A robot's vertical axis has a small built-in motor on top, and this piece holds its stator, leads the heat down into the frame and carries the resolver and brake above. With z from the lower joint face, a 35 mm spigot rises 3 mm from the block below; the stator's 38 mm stack lies at z 8 to 32, with 34 mm winding heads 4.5 mm longer at each end and a terminal tab, 7.6 mm wide, at z 32 to 36 toward the rear; and the holder above sits at z 40 with a 38 mm spigot 2.5 mm deep. M3 screws pass through from the holder to the block at x ±11.5, y ±19.5, the cap around it leaves x ±21 and y -24 to 30, the peak torque is about 1 N m, and the yearly need is 200.

Heat decides the material and the fit. The stator is bonded into 6061 aluminium over its whole 24 mm stack, and the housing stands with its full face on the block below. The bond also carries the torque: 1 N m at 19 mm radius is 53 N on about 2,900 mm².

Two bores in one set-up keep everything in line. A 35 mm bore fits the lower spigot and clears the winding. A 38 mm bore from above, 32 mm deep, takes the stator and then the upper spigot. The 1.5 mm step between them sets the stator's height.

Outside it is 41 x 47 mm, which fits in the cap and leaves about 2 mm of metal between the bore and each long M3 screw.

An 8 mm slot at the rear, open at the top, takes the tab. It sets the stator's angle and lets the lead out.

The model, in build123d:

```python
"""Z motor housing. The stator is bonded in over its whole stack; the heat of motor and brake goes down through it to the frame.

The lower joint face lies at z = 246 here, so heights are the brief's plus 246; the rear is toward +y."""

import math
from types import SimpleNamespace as Sizes
from build123d import *

PX = (1, 0, 0)
PY = (0, 1, 0)
UP = (0, 0, 1)
DOWN = (0, 0, -1)
CLEAR = {3: 3.4, 4: 4.5, 5: 5.5, 6: 6.6, 8: 9}
LEAD_IN = 0.5
Z_BLOCK = Sizes(half=21.5, rear=30.7, z1=246, pocket=(20, -15.5, 18), ceiling=227, bearing=230, through=14, relief=17, ring=24, ring_t=5, thread=3,
                sink=12, tie=(11.5, 19.5))
Z_STATOR = Sizes(d=38, bore=22, z0=254, z1=278, head=34, head_l=4.5, shaft=12, tab=Sizes(r=21, w=7.6, z=(278, 282)))  # 100 W
Z_HOUSING = Sizes(half=(20.5, 23.5), r=3, z1=286, bore=35, slot=8, slot_z=276)
HANGS = (Align.CENTER, Align.CENTER, Align.MAX)


def on(way, spots):
    """Places at the spots, each with its z pointing that way."""
    return [Location(Plane(spot, z_dir=way)) for spot in spots]


def both(v):
    return (-v, v)


def level(spots, z):
    return [(x, y, z) for x, y in spots]


def corners(a0, a1, b0, b1):
    return [(a0, b0), (a1, b0), (a1, b1), (a0, b1)]


def slab(xs, ys, zs, mode=Mode.ADD):
    with Locations((sum(xs) / 2, sum(ys) / 2, sum(zs) / 2)):
        Box(abs(xs[1] - xs[0]), abs(ys[1] - ys[0]), abs(zs[1] - zs[0]), mode=mode)


def prism(axis, span, outline, voids=(), rounds=(), mode=Mode.ADD, draft=0):
    """An outline extruded along x (drawn in y, z), y (x, z) or z (x, y). rounds: (radius, corners) to fillet."""
    plane, way = {"x": (Plane.YZ.offset(span[0]), PX), "y": (Plane.XZ.offset(-span[0]), PY), "z": (Plane.XY.offset(span[0]), UP)}[axis]
    with BuildSketch(plane) as sketch:
        Polygon(*anticlockwise(outline), align=None)
        for void in voids:
            Polygon(*anticlockwise(void), align=None, mode=Mode.SUBTRACT)
        for radius, spots in rounds:
            fillet([v for v in sketch.vertices() if any(math.dist((v.X, v.Y), p) < 0.01 for p in spots)], radius)
    extrude(sketch.sketch, span[1] - span[0], dir=way, taper=draft, mode=mode)


def anticlockwise(points):
    return points if sum(a[0] * b[1] - a[1] * b[0] for a, b in zip(points, [*points[1:], points[0]])) > 0 else points[::-1]


def pad(axis, span, box, radius, mode=Mode.ADD, draft=0):
    """A rectangle with round corners, extruded."""
    prism(axis, span, corners(*box), rounds=[(radius, corners(*box))], mode=mode, draft=draft)


def drill(way, spots, d, depth):
    with Locations(*on(way, spots)):
        Cylinder(d / 2, depth, align=HANGS, mode=Mode.SUBTRACT)


def seat(way, spots, d, depth):
    """A reamed or bored hole with its lead-in."""
    drill(way, spots, d, depth)
    with Locations(*on(way, spots)):
        Cone(d / 2, d / 2 + LEAD_IN, LEAD_IN, align=HANGS, mode=Mode.SUBTRACT)


Z_TIES = [(x, y) for x in both(Z_BLOCK.tie[0]) for y in both(Z_BLOCK.tie[1])]


def z_motor_section(z0, z1):
    pad("z", (z0, z1), (*both(Z_HOUSING.half[0]), *both(Z_HOUSING.half[1])), Z_HOUSING.r)


h = Z_HOUSING
with BuildPart() as p:
    z_motor_section(Z_BLOCK.z1, h.z1)
    seat(DOWN, [(0, 0, Z_BLOCK.z1)], h.bore, h.z1 - Z_BLOCK.z1)
    seat(UP, [(0, 0, h.z1)], Z_STATOR.d, h.z1 - Z_STATOR.z0)
    slab(both(h.slot / 2), (0, h.half[1]), (h.slot_z, h.z1), Mode.SUBTRACT)  # clocks the stator by its tab, and lets the lead out
    drill(UP, level(Z_TIES, h.z1), CLEAR[3], h.z1 - Z_BLOCK.z1)

result = p.part
```
